This shaft takes a belt drive's torque through a slipping clutch into a chain reduction. Positions are from the middle between two bearings, plus to the right.

- Bearings: bore 15.875, inner rings from 68 to 79 on both sides.
- Right of the middle: bushes for 19.05 with thrust washers, from 12.5 to 67.9, turning freely.
- A sleeve of bore 22 slides between −50 and 12 on a 6 x 25 key centred at −12. A 22.2 collar behind it ends at −65.3.
- Left end: clutch parts of bore 15.9, a 4.76 x 12 key centred at −145, and a 5/8-18 nut 20 long, whose pressing face stands at −155.

The clutch slips at 13 N m. Chains then pull to one side with 0.45, 1.05 and 2.4 kN at 23, 38 and 55. Dry rooms; 3,000 a year.

Each neighbour's bore sets a diameter, so the shaft is turned in four steps from C45 bar: 15.85, 21.9, 19.02 and 15.85. The shoulders at −68 and 68 stand against the bearing rings, and the one at 12.3 keeps the first bush in place. The sliding seat is 0.1 under its nominal size, the others 0.03.

The chains bend the shaft most at 38. The right bearing carries 3.2 kN, so the moment there is 3.2 × 35.5 − 2.4 × 17 = 73 N m. On 19.02 diameter that gives 108 MPa, which C45 carries easily.

Both keyseats are milled with round ends, so the keys can't creep along. The full thread covers the first 26 of the left end, from −178 to −152, and so runs 3 past the nut's pressing face. A thread of 23 would end right at that face: its run-out could stop the nut before it loads the clutch, and nothing would be left to take up a worn lining. The run-out may enter the clutch keyseat, which starts at −151. The model shows the thread plain, at its outside diameter, and a comment gives its size and ends. The right end stands out to 94, which leaves room for a set collar outside the bearing.

The model, in CadQuery:

```python
"""Input shaft."""

import cadquery as cq

JOURNAL, IDLER_SEAT, DOG_SEAT, PLAY, SLIDE_PLAY = 15.875, 19.05, 22, 0.03, 0.1
INPUT_X = -178  # from here to -152 runs a full 5/8-18 UNF thread, drawn plain
INPUT_STEPS = [(JOURNAL - PLAY, 110), (DOG_SEAT - SLIDE_PLAY, 80.3), (IDLER_SEAT - PLAY, 55.7), (JOURNAL - PLAY, 26)]
CLUTCH_KEY = (4.76, 12, -145)
DOG_KEY = (6, 25, -12)


def turned(*corners):
    """A round piece from its half section, as (radius, z)."""
    return cq.Workplane("XZ").polyline(corners).close().revolve(360, (0, 0), (0, 1))


def stepped(steps, edge, start=0):
    """Steps of (diameter, length) along z, chamfered at both ends."""
    corners, z = [], start
    for d, length in steps:
        corners += [(d / 2, z), (d / 2, z + length)]
        z += length
    first, last = corners[0][0], corners[-1][0]
    return turned((0, start), (first - edge, start), (first, start + edge), *corners[1:-1], (last, z - edge), (last - edge, z), (0, z))


def keyseat_floor(d, key):
    return round(d / 2 - key / 2 - 0.3, 1)


def keyseat(d, key, length, middle):
    """A round-ended seat in a shaft, toward +x."""
    return (
        cq.Workplane("YZ")
        .workplane(offset=keyseat_floor(d, key))
        .center(0, middle)
        .slot2D(length, key, 90)
        .extrude(key)
    )


result = (
    stepped(INPUT_STEPS, edge=1.2, start=INPUT_X)  # the lathe leaves a centre hole in each end
    .cut(keyseat(JOURNAL, *CLUTCH_KEY))
    .cut(keyseat(DOG_SEAT, *DOG_KEY))
)
```
